At 180 a year, this is the hinge pin between a swinging leg and an aluminium fork. The fork is 72 mm wide over its cheeks with a gap of 46.2 mm between them and 12 mm bores; the leg's head in the gap has a dry bush at each end, with a 12.04 mm bore and 8 mm long, its outer face 23 mm from the middle. The leg swings through 47 degrees in wet sewer air and puts up to 4 kN across the pin, which must not wander: an M5 set screw in the middle of one cheek, 29.55 mm from the fork's centre, points straight at its axis.

A plain turned pin is enough. I use stainless 303, which machines easily and doesn't rust in the bushes.

It is 11.96 mm thick, which leaves 0.08 mm of play in the bushes, and 72 mm long, so it fills both cheeks and stands out of neither.

If each side takes 2 kN, the lever from mid-bush to mid-cheek is about 10.5 mm. That makes 21 N m on a section modulus of 168 mm³, or 125 MPa. The bar yields at roughly 240 MPa, and the difference is there for an uneven share between the sides.

The set screw needs something to hold, so a groove 6 mm wide and 10 mm across lies 29.55 mm from the middle. It sits wholly within the cheek, away from the bush, and keeps any burr raised by the screw below the surface, so the pin can be drawn out again. Both ends are chamfered 0.5 mm.

CAD program (CadQuery, mm):

```python
"""Fork pin."""

import cadquery as cq

LEAD_IN = 0.5
LEG_T = 16
HEAD_W = 44
FORK_PIN_D = 12
FLANGE_T = 1
PIN_PLAY, END_PLAY = 0.04, 0.2
PIN_GROOVE_D, PIN_GROOVE_W = 10, 6
FORK_W = 72
FORK_GAP = HEAD_W + 2 * FLANGE_T + END_PLAY
FORK_SET_T = LEG_T + (FORK_W + FORK_GAP) / 4

groove = (
    cq.Workplane("XY", origin=(0, 0, FORK_SET_T - LEG_T))
    .circle(FORK_PIN_D)
    .circle(PIN_GROOVE_D / 2)
    .extrude(PIN_GROOVE_W / 2, both=True)
)

result = (
    cq.Workplane("XY")
    .circle((FORK_PIN_D - PIN_PLAY) / 2)
    .extrude(FORK_W / 2, both=True)
    .faces("<Z or >Z")
    .edges()
    .chamfer(LEAD_IN)
    .cut(groove)
)
```
